A seacock's steel handle needs a covering that is kind to a cold, wet hand and easy to see in a dark bilge. Distances are from the pivot axis along the handle, heights from its inner face.

The handle is a strip 2.5 mm thick and 19.5 mm wide. It is flat to 15 mm, then rises 14.5 mm at 40°, then runs flat to its tip at 102 mm, where the corners have 7 mm radius. A 9.7 mm square hole with 0.8 mm corners, centred at 88 mm, takes a tool and must stay open.

An M8 nut, 13 mm across flats, sits on the pivot, and a socket must fit over it. Inward, the covering may use up to 5 mm; the tip may reach 115 mm. The hand pushes sideways with up to 150 N. Oil, salt water and frost are normal. Quantity: 4,000 a year.

Soft PVC, moulded over the finished handle, needs no glue or fastener: it wraps the tip and follows the crank, so it cannot simply slide off. The mould parts along the middle of the strip.

The wall is 1.4 mm on the faces and 1.15 mm over the strip's corners, where the covering is rounded. That is well inside the 5 mm allowed, and takes the tip to 103.4 mm. Long edges are rounded to 2 mm where the fingers close.

The covering starts 5.5 mm up the crank, which leaves the flat round the nut bare for a socket. Its first 5 mm is a cuff that grows from 1 mm to the full wall, so there is no thick step to catch a finger or peel.

The square hole goes straight through the covering at the handle's own size, with 1 mm rounded edges that lead the tool in. The colour is pale yellow, to show in a dark bilge. How the PVC stands up to oil and frost is to be tested.

The model, in FreeCAD:

```python
"""Grip."""

import FreeCAD as App
import Part
from FreeCAD import Vector
from math import cos, radians, sin, tan

SQUARE, SQUARE_R = 9.7, 0.8  # takes a 3/8 inch square drive
LEVER_T, LEVER_W, LEVER_LENGTH, TIP_R = 2.5, 19.5, 102, 7
BEND_R = LEVER_T
CRANK_AT, CRANK_RISE, CRANK_ANGLE = 15, 14.5, 40
SQUARE_AT = 88
GRIP_T, GRIP_FROM, GRIP_EDGE, GRIP_HOLE_EDGE = 1.4, 5.5, 2, 1  # it starts this far up the crank
CUFF_LENGTH, CUFF_T = 5, 1  # the cuff thins to the least wall that a mould fills


def edge_at(shape, x, y, z):
    """The edge whose middle is nearest to the point."""
    point = Vector(x, y, z)
    return min(shape.Edges, key=lambda edge: edge.CenterOfMass.distanceToPoint(point))


def strip(start, end, thickness, width, tip_r):
    """A strip from start (x, z) on the crank, over the upper bend to x = end, its tip rounded."""
    a, d = radians(CRANK_ANGLE), thickness / 2
    x, z = start
    bend_x, bend_z = CRANK_AT + CRANK_RISE / tan(a), LEVER_T / 2 + CRANK_RISE
    miter = d * tan(a / 2)
    top, bottom = (bend_x - miter, bend_z + d), (bend_x + miter, bend_z - d)
    outline = [
        (x - d * sin(a), z + d * cos(a)),
        top,
        (end, bend_z + d),
        (end, bend_z - d),
        bottom,
        (x + d * sin(a), z - d * cos(a)),
    ]
    points = [Vector(px, -width / 2, pz) for px, pz in outline]
    solid = Part.Face(Part.makePolygon(points + points[:1])).extrude(Vector(0, width, 0))
    solid = solid.makeFillet(BEND_R + LEVER_T / 2 + d, [edge_at(solid, top[0], 0, top[1])])
    solid = solid.makeFillet(BEND_R + LEVER_T / 2 - d, [edge_at(solid, bottom[0], 0, bottom[1])])
    return solid.makeFillet(tip_r, [edge_at(solid, end, y, bend_z) for y in (-width / 2, width / 2)])


def square_hole():
    box = Part.makeBox(SQUARE, SQUARE, 2 * CRANK_RISE, Vector(SQUARE_AT - SQUARE / 2, -SQUARE / 2, 0))
    corners = [edge for edge in box.Edges if edge.BoundBox.ZLength > CRANK_RISE]
    return box.makeFillet(SQUARE_R, corners)


def make_lever():
    """The part of the lever from the foot of the crank to the tip."""
    return strip((CRANK_AT, LEVER_T / 2), LEVER_LENGTH, LEVER_T, LEVER_W, TIP_R)


def cuff_section(wall, corner, z):
    """A rounded rectangle at height z, its thickness along x and its width along y."""
    x, y = LEVER_T / 2 + wall - corner, LEVER_W / 2 + wall - corner
    centres = [Vector(x, y, z), Vector(-x, y, z), Vector(-x, -y, z), Vector(x, -y, z)]
    arcs = [
        Part.makeCircle(corner, centre, Vector(0, 0, 1), 90 * i, 90 * (i + 1))
        for i, centre in enumerate(centres)
    ]
    edges = []
    for arc, following in zip(arcs, arcs[1:] + arcs[:1]):
        edges += [arc, Part.makeLine(arc.Vertexes[-1].Point, following.Vertexes[0].Point)]
    return Part.Wire(edges)


def grip_outside():
    a = radians(CRANK_ANGLE)
    origin = Vector(CRANK_AT + GRIP_FROM * cos(a), 0, LEVER_T / 2 + GRIP_FROM * sin(a))
    full = origin + Vector(cos(a), 0, sin(a)) * CUFF_LENGTH
    end, thickness = LEVER_LENGTH + GRIP_T, LEVER_T + 2 * GRIP_T
    body = strip((full.x, full.z), end, thickness, LEVER_W + 2 * GRIP_T, TIP_R + GRIP_T)
    middle = LEVER_T / 2 + CRANK_RISE
    # the fillet runs on along both rims
    body = body.makeFillet(
        GRIP_EDGE,
        [edge_at(body, end, 0, z) for z in (middle - thickness / 2, middle + thickness / 2)],
    )
    cuff = Part.makeLoft(
        [cuff_section(CUFF_T, CUFF_T, 0), cuff_section(GRIP_T, GRIP_EDGE, CUFF_LENGTH)],
        True,
    )
    cuff.Placement = App.Placement(origin, App.Rotation(Vector(0, 1, 0), 90 - CRANK_ANGLE))
    # the cuff runs out on the outer face
    run_out = Part.makeBox(2 * LEVER_W, 2 * LEVER_W, LEVER_W, Vector(-LEVER_W, -LEVER_W, 0))
    run_out.Placement = App.Placement(origin, App.Rotation(Vector(0, 0, 1), Vector(-1, 0, 0.2)))
    grip = body.fuse(cuff).cut(run_out).cut(square_hole())
    hole_rims = [
        edge for edge in grip.Edges
        if abs(edge.CenterOfMass.x - SQUARE_AT) < SQUARE
        and abs(edge.CenterOfMass.y) < SQUARE
        and edge.BoundBox.ZLength < LEVER_T
    ]
    return grip.makeFillet(GRIP_HOLE_EDGE, hole_rims)


result = grip_outside().cut(make_lever())
Part.show(result)
```
